- Connects a robot's leg tube to the bracket above it, square and on centre.
- Bracket: flat sheet, 1.5 mm thick, with an 8 mm bore and four 2.3 mm holes on a 16.7 mm circle. Measure everything down from its underside.
- Tube: 12.7 mm outside, 11.0 mm bore. Its upper end stops 2.5 mm below the bracket. One wall has a 2.9 mm hole, 7.5 mm from that end.
- The sole of the foot is 83.7 mm below the bracket and takes 11 N in any direction.
- Screw heads can sit on the bracket's upper side, but nothing may stand more than 1.5 mm up through its bore.
- Owners take it apart with hex keys.
- Quantity: 1,800 a year.

All the locating faces share one axis, so the hub is turned from 6061-T6 bar. The flange holes and the cross hole are then drilled and tapped in a jig.

A 7.8 mm pilot, 1.2 mm long, centres it in the bracket's bore and stays below the sheet's upper face. The flange is 22 mm across and 2.5 mm thick. Its four holes are tapped M2, because nuts on the 16.7 mm circle would bear against the 12.7 mm tube. With two screws fitted, 11 N x 83.7 mm pulls on the harder-worked one with about 48 N.

The spigot is 10.8 mm across, 0.2 mm under the tube's bore, and 13 mm long. That reaches well past the cross hole, which is tapped M2.5 and lies 7.5 mm below the flange. A 5 mm bore runs through the hub and leaves 2.9 mm of thread there. The end chamfers are 0.4 mm, to help the parts together.

The part in build123d (millimetres):

```python
"""Hub. A flange that lies against the bracket's underside at z = 0, a pilot in the bracket's bore, and a spigot for the tube."""

from build123d import *

CAP_D = 2.5
PATTERN_BORE, PATTERN_R = 8, 8.35
HUB_D, HUB_T, HUB_BORE, HUB_PILOT, SPIGOT_L, CROSS_Z = 22, 2.5, 5, 1.2, 13, 7.5  # bore, pilot and spigot
HUB_TAP = 2
TUBE_D = 12.7
TUBE_WALL = 0.85
SPIGOT_D, PILOT_D, LEAD_IN = TUBE_D - 2 * TUBE_WALL - 0.2, PATTERN_BORE - 0.2, 0.4
UP, DOWN = (Align.CENTER, Align.CENTER, Align.MIN), (Align.CENTER, Align.CENTER, Align.MAX)

with BuildPart() as hub:
    Cylinder(HUB_D / 2, HUB_T, align=DOWN)
    Cylinder(SPIGOT_D / 2, HUB_T + SPIGOT_L, align=DOWN)
    Cylinder(PILOT_D / 2, HUB_PILOT, align=UP)
    ends = hub.edges().filter_by(GeomType.CIRCLE).sort_by(Axis.Z)
    chamfer([ends[0], ends[-1]], LEAD_IN)
    Hole(HUB_BORE / 2)
    with PolarLocations(PATTERN_R, 4):
        Hole(HUB_TAP / 2)
    with Locations(Plane.YZ.shift_origin((0, 0, -HUB_T - CROSS_Z))):
        Cylinder(CAP_D / 2, TUBE_D, align=UP, mode=Mode.SUBTRACT)  # tapped

result = hub.part
```
